A floor-mounted welding robot turns on this part, which also takes in its cables. Datum: floor z = 0, turning axis x = y = 0, front at −y.

- Floor: four M16 anchors on a 300 mm square.
- Reducer output above: face at z 146, Ø160 spigot, eight M10 on Ø125, 6 mm dowel at x −62.
- Turret underside at z 210; a lip seal, Ø292 outside, closes the gap.
- A stop pin's Ø32 sleeve hangs from the turret at radius 124, z 153 to 177. Arrest it 167° either way from the front: 10 kN, or 20 kN in a runaway.
- Cables rise on the axis in a Ø56 tube and enter through an upright plate, 228 × 116, at y 235, centred at z 79. A clip under the deck grips them, with one M6 at x 27, y 115; an earth wire ends on an M5 beside the tube.
- Reducer grease leaves by a Ø8 way at x 47 and must drain with the robot standing.
- Loads: 1.8 kN m tilting, 1.2 kN m about the axis.
- Dusty floor. 200 a year.

Weight does no harm at the floor, so this is grey iron, sand cast and milled. A Ø314 drum with a 9 mm wall stands on a 340 mm square foot, 20 thick. Tilting stresses the wall by only 1.8 × 10⁶ / (π × 152² × 9) = 3 MPa. One core forms the room under the deck and the connector box behind it.

The spot faces round the anchor holes are Ø32, since the washers of M16 anchors are 30 mm across: Ø28 would be 2 mm too small, and leave them on the rough cast rim. The M10 jacking threads beside them are 250 mm apart, which leaves 25 − 16 − 5 = 4 mm between thread and spot face; at 260 mm they would cut 1 mm into it.

The deck is 12 mm thick and has a boss in the middle, which gives the M10 screws a 20 mm grip from below. Tilting bends the deck far more than the wall. As a plate held at radius 142 round a stiff boss of radius 92, it sees 3 × 1.8 × 10⁶ / (π × 92 × 12²) × (142² − 92²) / (142² + 92²) = 53 MPa, about a fifth of what a 250 MPa grey iron breaks at.

The stop lug stands at the back and is 24 wide: (24 + 32) / 2 = 28 mm at radius 124 is 13°, which leaves 167°. The sleeve pushes 24 mm above the deck, so 10 kN gives 10,000 × 24 / (44 × 24² / 6) = 57 MPa, and a runaway twice that.

A 3 mm deep gallery under the reducer collects the grease. A drilling through a rib on the deck leads it to an M10 plug in the drum's side.

The part in build123d (millimetres):

```python
"""Base."""

import math
from functools import cache
from typing import NamedTuple
from build123d import *

DRAFT, STOCK, LEAD = 1.2, 3, 0.5  # degrees on castings; machining stock; lead-in chamfer
PITCH = {2: 0.4, 3: 0.5, 4: 0.7, 5: 0.8, 6: 1, 8: 1.25, 10: 1.5, 12: 1.75, 16: 1.5}  # M16 is the fine thread of glands and panel sockets
TAP_DRILL = {2: 1.6, 3: 2.5, 4: 3.3, 5: 4.2, 6: 5, 8: 6.8, 10: 8.5, 12: 10.2, 16: 14.5}
CLEAR = {2: 2.4, 3: 3.4, 4: 4.5, 5: 5.5, 6: 6.6, 8: 9, 10: 11, 12: 13.5}
POINT = 140  # drills' point angle
SLIP = 0.02
DOWEL_FLOAT = 0.5  # a dowel's slot lets it stand this far in or out


class Holes(NamedTuple):
    """Like holes that go into a face. kind: "drill", "tap" (d is the thread), "ream" or "flat" (a counterbore)."""
    face: Plane
    at: list
    d: float
    depth: float
    kind: str = "drill"
    through: bool = False

    @property
    def drilled(self):
        """How deep the drill's full diameter goes."""
        return self.depth + (0 if self.through else {"tap": 3 * PITCH.get(self.d, 0), "ream": 2}.get(self.kind, 0))

    def places(self, lift=0):
        return [Location(self.face) * Pos(u, v, lift) for u, v in self.at]


class Seat(NamedTuple):
    """A round seat or bore that goes into a face, with a lead-in."""
    face: Plane
    d: float
    depth: float
    lead: float = LEAD


MARK_WIDE = 4


class Mark(NamedTuple):
    """A slot between two points of a face. A zero slot is milled with the joint's seat; at zero, one key drops into the slots of both links."""
    face: Plane
    path: list
    depth: float
    wide: float = MARK_WIDE


def side(x, way, y=0, z=0):
    """A face that looks along x; on it, u is way * y and v is z."""
    return Plane((x, y, z), x_dir=(0, way, 0), z_dir=(way, 0, 0))


def end(y, way, x=0, z=0):
    """A face that looks along y; on it, u is -way * x and v is z."""
    return Plane((x, y, z), x_dir=(-way, 0, 0), z_dir=(0, way, 0))


def level(z, way=1, x=0, y=0):
    """A face that looks up or down; on it, u is x and v is way * y."""
    return Plane((x, y, z), x_dir=(1, 0, 0), z_dir=(0, 0, way))


def polar(r, angle):
    return r * math.cos(math.radians(angle)), r * math.sin(math.radians(angle))


def ring(pcd, count, first=0):
    return [polar(pcd / 2, first + 360 * k / count) for k in range(count)]


def grid(across, along, u=0, v=0):
    return [(u + a * across / 2, v + b * along / 2) for a, b in ((-1, -1), (1, -1), (1, 1), (-1, 1))]


def lean(length):
    """What the draft takes off over this length."""
    return abs(length) * math.tan(math.radians(DRAFT))


def outline(points, on=Plane.XY):
    """A sketch through points (u, v), or (u, v, radius) for a rounded corner."""
    with BuildSketch() as sketch:
        with BuildLine():
            Polyline(*[p[:2] for p in points], close=True)
        make_face()
        for p in points:
            if len(p) > 2:
                fillet(sketch.vertices().sort_by_distance((p[0], p[1], 0))[0], p[2])
    flat = sketch.face()
    return on * (flat if flat.normal_at().Z > 0 else -flat)


def rounded_rect(on, width, height, radius, u=0, v=0):
    return outline([(*p, radius) for p in grid(width, height, u, v)], on)


def disc(on, d, u=0, v=0):
    return on * Pos(u, v) * Face(Wire.make_circle(d / 2))


def turned(profile, on=Plane.XY, mode=Mode.ADD):
    """Revolves a profile (r, z) about the face's normal."""
    return revolve(outline(profile, Plane(on.origin, on.x_dir, -on.y_dir)), Axis(on.origin, on.z_dir), mode=mode)


def drafted(sketch, below, above, mode=Mode.ADD):
    """Extrudes a sketch on the parting plane to both sides, with draft."""
    for reach in (above, -below):
        extrude(sketch, abs(reach), dir=sketch.normal_at() * math.copysign(1, reach), taper=DRAFT, mode=mode)


def face_off(on, width, height=None, deep=2 * STOCK):
    """Takes the stock off a face: a round patch, or a square one."""
    extrude(outline(grid(width, height), on) if height else disc(on, width), deep, mode=Mode.SUBTRACT)


def bore(*seats):
    for s in seats:
        mouth = [(s.d / 2, -s.lead), (s.d / 2 + s.lead, 0)] if s.lead else [(s.d / 2, 0)]
        turned([(0, -s.depth), (s.d / 2, -s.depth), *mouth, (0, 0)], s.face, Mode.SUBTRACT)


def drill(*patterns):
    for h in patterns:
        r = (TAP_DRILL[h.d] if h.kind == "tap" else h.d - 0.2 * (h.kind == "ream")) / 2
        tip = 0 if h.through or h.kind == "flat" else r / math.tan(math.radians(POINT / 2))
        below = [(0, -h.drilled - tip), (r, -h.drilled), (r, -h.depth)] if h.drilled > h.depth else [(0, -h.depth - tip)]
        tool = Solid.revolve(outline([*below, (h.d / 2, -h.depth), (h.d / 2, 0), (0, 0)], Plane.XZ), 360, Axis.Z)
        add([place * tool for place in h.places()], mode=Mode.SUBTRACT)


def slot_outline(mark):
    (u0, v0), (u1, v1) = mark.path
    return mark.face * slot(math.dist(*mark.path), mark.wide, (u0 + u1) / 2, (v0 + v1) / 2, math.degrees(math.atan2(v1 - v0, u1 - u0)))


def slots(*marks):
    for m in marks:
        extrude(slot_outline(m), m.depth, dir=-m.face.z_dir, mode=Mode.SUBTRACT)


def dowel_slot(face, at, d, depth):
    """A dowel beside a pilot only sets the angle, so it stands in a slot that points at the axis."""
    r, angle = math.hypot(*at), math.degrees(math.atan2(at[1], at[0]))
    return Mark(face, [polar(r + way * DOWEL_FLOAT, angle) for way in (-1, 1)], depth, d + SLIP)


def tapped(face, at, thread, depth, through=False):
    return Holes(face, at, thread, depth, "tap", through)


def passing(face, at, thread, depth):
    return Holes(face, at, CLEAR[thread], depth, "drill", True)


class Reducer(NamedTuple):
    """A cycloidal or strain-wave unit with its own output bearing."""
    flange_d: int
    flange: int
    spigot_d: int
    spigot: int
    nose_d: int  # the case, in front of its flange
    nose: int
    output_d: int
    output: int
    bolts: list
    screw: int
    output_bolts: list
    output_screw: int
    dowel: tuple


J1_UNIT = Reducer(222, 20, 182, 6, 180, 50, 160, 64, ring(204, 8, 22.5), 8, ring(125, 8, 22.5), 10, (-62, 0))  # size 50C
DOWEL_D, DOWEL_LENGTH = 6, 16
PLUG_THREAD = 8  # grease plugs
FOOT, FOOT_HIGH, ANCHOR_SQUARE, ANCHOR_D, JACK_APART = 340, 20, 300, 18, 250  # 4 x M16 on a 300 square
DRUM_R, DRUM_TOP, DRUM_WALL, BASE_PARTING = 157, 207, 9, 18
DECK_UNDER, DECK_TOP, BASE_BOSS, BASE_BOSS_UNDER, BASE_BOSS_R = 129, 141, 150, 126, 92
BOX_WIDE, BOX_TOP, BOX_BACK = 232, 140, 235  # connector box
BOX_MOUTH, BOX_MID = (196, 88), 79
TUBE1_D = 56
DISC_UNDER = DRUM_TOP + 3
J1_SEAT_Z = DISC_UNDER - J1_UNIT.output
STOP1_LUG_WIDE, STOP1_LUG_R, STOP1_LUG_TOP = 24, (104, 148), 179
RIM_SEAL = (292, 4, 4)  # the lip seal between drum and turret: its seat's d and depth, its wall
CLIP_Y = 115
CLIP_BOLT_X = 27
BASE_UNDER, BASE_BACK = level(BASE_BOSS_UNDER, -1), end(BOX_BACK, 1, z=BOX_MID)
BASE_SEAT = Seat(level(BASE_BOSS), J1_UNIT.output_d, BASE_BOSS - J1_SEAT_Z)
BASE_TUBE_SEAT = Seat(BASE_UNDER, TUBE1_D, J1_SEAT_Z - BASE_BOSS_UNDER)
BASE_ANCHORS = Holes(level(0, -1), grid(ANCHOR_SQUARE, ANCHOR_SQUARE), ANCHOR_D, FOOT_HIGH, through=True)
BASE_JACKS = tapped(level(0, -1), grid(JACK_APART, ANCHOR_SQUARE), 10, FOOT_HIGH, True)
BASE_SPOTS = Holes(level(FOOT_HIGH), BASE_ANCHORS.at, 32, 2, "flat")  # for washers of 30
BASE_BOLTS = passing(BASE_UNDER, J1_UNIT.output_bolts, J1_UNIT.output_screw, BASE_TUBE_SEAT.depth)
BASE_TUBE_TAPS = tapped(BASE_UNDER, ring(72, 4, 45), 4, 10)
BASE_DOWEL = dowel_slot(level(J1_SEAT_Z), J1_UNIT.dowel, DOWEL_D, DOWEL_LENGTH / 2)
BASE_CLIP_TAP = tapped(level(DECK_UNDER, -1, y=CLIP_Y), [(CLIP_BOLT_X, 0)], 6, DECK_TOP - DECK_UNDER, True)
BASE_EARTH_TAP = tapped(BASE_UNDER, [polar(65, 225)], 5, 11)
BASE_FIXTURE_TAPS = tapped(level(DECK_TOP), ring(240, 4, 45), PLUG_THREAD, DECK_TOP - DECK_UNDER, True)  # they hold it on the mill, and are then plugged
J1_GREASE_WAYS = ring(94, 3)
DRAIN_Z = 137.5
DRAIN_THREAD = 10
DRAIN_RIB = (24, 147)
BASE_GALLERY = Seat(level(J1_SEAT_Z), 104, 3, 0)
BASE_SUMP = Holes(BASE_GALLERY.face.offset(-BASE_GALLERY.depth), J1_GREASE_WAYS[:1], DRAIN_THREAD, J1_SEAT_Z - BASE_GALLERY.depth - DRAIN_Z + DRAIN_THREAD / 2)
BASE_DRAIN_TAP = tapped(side(DRUM_R - 2, 1, z=DRAIN_Z), [(0, 0)], DRAIN_THREAD, 14)
BASE_DRAIN = Holes(BASE_DRAIN_TAP.face, [(0, 0)], TAP_DRILL[DRAIN_THREAD], DRUM_R - 2 - J1_GREASE_WAYS[0][0])
BASE_RIM_SEAT = Seat(level(DRUM_TOP), *RIM_SEAL[:2])
BASE_MARK = Mark(level(DRUM_TOP), [(0, -152), (0, -160)], 4)  # J1
BASE_PLATE_TAPS = tapped(BASE_BACK, [*grid(214, 102), (30, -51), (30, 51)], 5, 11)


@cache
def base_skin():
    high = DRUM_TOP + STOCK
    with BuildPart() as skin:
        drafted(rounded_rect(level(BASE_PARTING), FOOT, FOOT, 20), BASE_PARTING + STOCK, FOOT_HIGH - BASE_PARTING)
        turned([(0, FOOT_HIGH - 1), (DRUM_R + 7, FOOT_HIGH - 1), (DRUM_R, FOOT_HIGH + 6, 8), (DRUM_R - lean(high - FOOT_HIGH), high), (0, high)])
        drafted(outline(grid(BOX_WIDE, BOX_BACK - 80, v=BOX_BACK / 2 + 50), level(BASE_PARTING)), 2, BOX_TOP - BASE_PARTING)
        face_off(BASE_BACK, FOOT, 2 * BOX_TOP, 20)
        well = DRUM_R - lean(high) - DRUM_WALL
        turned([(0, BASE_BOSS + STOCK), (BASE_BOSS_R, BASE_BOSS + STOCK, 3), (BASE_BOSS_R + 4, DECK_TOP, 5), (well - 2, DECK_TOP, 8), (well, high), (0, high)], mode=Mode.SUBTRACT)
        extrude(rounded_rect(level(STOP1_LUG_TOP), STOP1_LUG_WIDE, STOP1_LUG_R[1] - STOP1_LUG_R[0], 3, v=sum(STOP1_LUG_R) / 2), STOP1_LUG_TOP - DECK_TOP + 1, dir=(0, 0, -1), taper=-DRAFT)
        extrude(rounded_rect(level(DRAIN_RIB[1]), well - BASE_BOSS_R + 12, DRAIN_RIB[0], 3, (well + BASE_BOSS_R) / 2), DRAIN_RIB[1] - DECK_TOP + 1, dir=(0, 0, -1), taper=-10)
    return skin.part


@cache
def base_core():
    wall = DRUM_R - DRUM_WALL
    with BuildPart() as core:
        turned([(0, -STOCK), (wall, -STOCK), (wall - lean(DECK_UNDER), DECK_UNDER, 8), (82, DECK_UNDER, 4), (76, BASE_BOSS_UNDER - STOCK, 3), (TUBE1_D / 2 - 4, BASE_BOSS_UNDER - STOCK), (TUBE1_D / 2 - 4, BASE_BOSS + STOCK), (0, BASE_BOSS + STOCK)])
        extrude(rounded_rect(end(90, 1, z=BOX_MID), *BOX_MOUTH, 12), BOX_BACK - 86)
    return core.part


def slot(length, wide, u, v, angle=0):
    with BuildSketch() as sketch:
        with Locations((u, v)):
            SlotCenterToCenter(length, wide, rotation=angle)
    return sketch.face()


with BuildPart() as base:
    add(base_skin())
    add(base_core(), mode=Mode.SUBTRACT)
    face_off(level(0, -1), 2 * FOOT)
    face_off(level(DRUM_TOP), FOOT)
    face_off(level(BASE_BOSS), 2 * BASE_BOSS_R + 16)
    face_off(BASE_UNDER, 164, deep=STOCK)
    bore(BASE_SEAT, BASE_GALLERY, BASE_TUBE_SEAT, BASE_RIM_SEAT)
    slots(BASE_MARK, BASE_DOWEL)
    drill(BASE_ANCHORS, BASE_SPOTS, BASE_JACKS, BASE_BOLTS, BASE_TUBE_TAPS, BASE_CLIP_TAP, BASE_EARTH_TAP, BASE_PLATE_TAPS, BASE_FIXTURE_TAPS, BASE_SUMP, BASE_DRAIN_TAP, BASE_DRAIN)

result = base.part
```
